Every robot that works in explosive vapour must carry its type, serial number and protection marking where an inspector can read them. Please design the blank plate that will bear this text.

It goes on an upright, flat, as-cast pad on the robot's turret. The pad has four tapped M4 holes at the corners of a rectangle 84 mm wide and 16 mm high. From the middle of that rectangle the pad is clear for 70 mm to one side, 53 mm to the other, and 20 mm up and down. Button-head screws, 7.6 mm across the head, will hold it.

The plate bears no load. It meets overspray and thinner, and must stay put for the robot's life. We build 200 robots a year.

With no load to carry, the plate only has to lie flat, leave room for text and cover its screws' seats. I make it 102 x 34 mm. That puts each hole 9 mm from both edges, so a 7.6 mm head has about 5 mm of plate beyond it, and the whole stays inside the pad.

The sheet is 1.52 mm mild steel, stiff enough to span the small unevenness of a cast face between screws. The corners have a 3 mm radius, so that they don't catch a wiping cloth or a sleeve. The holes are 4.5 mm for M4, which allows for scatter in the casting's threads.

Laser cutting suits 200 a year, as a stamping die would never pay. The blank is painted against rust, and the text is added afterwards.

The model, in CadQuery:

```python
"""Rating plate."""

import cadquery as cq

CLEAR = {4: 4.5}
RATING_PLATE = (102, 34, 1.52)

plate = (
    cq.Workplane("XY")
    .box(*RATING_PLATE, centered=(True, True, False))
    .edges("|Z")
    .fillet(3)
)
plate = plate.cut(
    cq.Workplane("XY", origin=(0, 0, -1))
    .pushPoints([(u, v) for u in (-42, 42) for v in (-8, 8)])
    .circle(CLEAR[4] / 2)
    .extrude(16)
)

result = plate
```
